A gear shaft in a robot's forearm runs in two spherical roller bearings, 72 mm outside and 23 wide. Its module 5 pinion meshes with a large gear at a nominal 147.5 mm between centres. The castings can put that distance out by 0.2 mm either way, and we want to set the play of the teeth at assembly, then lock it for good.

Design the piece between each bearing and its housing. The housing bores are 86.00 mm and 23 deep, open on one side; one is in ductile iron, the other in an aluminium cover. Each bearing takes 25 kN at rated torque and up to 42 kN at peak, reversing with the drive, in gear oil. The shaft must float 0.5 mm endways at each end, and its outer rings must slide in to assemble. The fitter has to see which way each piece is turned. We need 1,200 a year, two per robot.

A ring with its bore off centre does the setting: turn it, then press it in. The bore is 0.3 mm off, which moves the shaft up to 0.3 mm either way and covers the 0.2 asked. On 20° teeth that changes the play by 2 x 0.3 x tan 20° = 0.22 mm each way.

The outside is 86.08 mm, 0.08 over the housing, so the reversing load can't turn it. At 80 °C the aluminium cover grows about 0.05 mm more than the steel; the 0.03 left still holds over 100 N m, and the load turns the bush with only 42,000 x 0.0003 = 13 N m. The bore is cut to 72.06 and closes to a sliding fit as the bush is pressed in. A lip 1.5 mm thick with a 64 mm hole stops the bearing endways.

The wall is about 7 mm. Tempered 42CrMo4 takes the press fit, and the bearing's pressure is only 42,000/(72 x 20.5) = 28 MPa at peak. It is turned from bar, bored off centre and ground outside. A 3 mm drilled dot marks the thick side, so both bushes can be set to the same angle.

The part in CadQuery (millimetres):

```python
"""Eccentric bush."""

import cadquery as cq

PILOT = 0.06
PRESS = 0.04  # interference of a press fit
LAY_BEARING = (35, 72, 23)
LAY_BUSH_D = 86
LAY_BUSH_L = 23
LAY_BUSH_LIP = 1.5
ECCENTRIC = 0.3

piece = (
    cq.Workplane("XY")
    .circle(LAY_BUSH_D / 2 + PRESS)
    .circle((LAY_BEARING[1] - 8) / 2)
    .extrude(LAY_BUSH_L)
    .edges("%CIRCLE")
    .chamfer(0.5)
)

# closes to a sliding fit as the bush is pressed in
seat = (
    cq.Workplane("XY", origin=(0, ECCENTRIC, LAY_BUSH_LIP))
    .circle((LAY_BEARING[1] + PILOT) / 2)
    .extrude(LAY_BUSH_L - LAY_BUSH_LIP)
)
piece = piece.cut(seat).faces(">Z").edges(cq.selectors.RadiusNthSelector(0)).chamfer(0.5)

# marks the thick side
drill = (
    cq.Workplane("XZ", origin=(0, -39.4, LAY_BUSH_L))
    .polyline([(0, 0), (1.5, 0), (1.5, -3), (0, -3.9)])
    .close()
    .revolve(360, (0, 0), (0, 1))
)

result = piece.cut(drill)
```
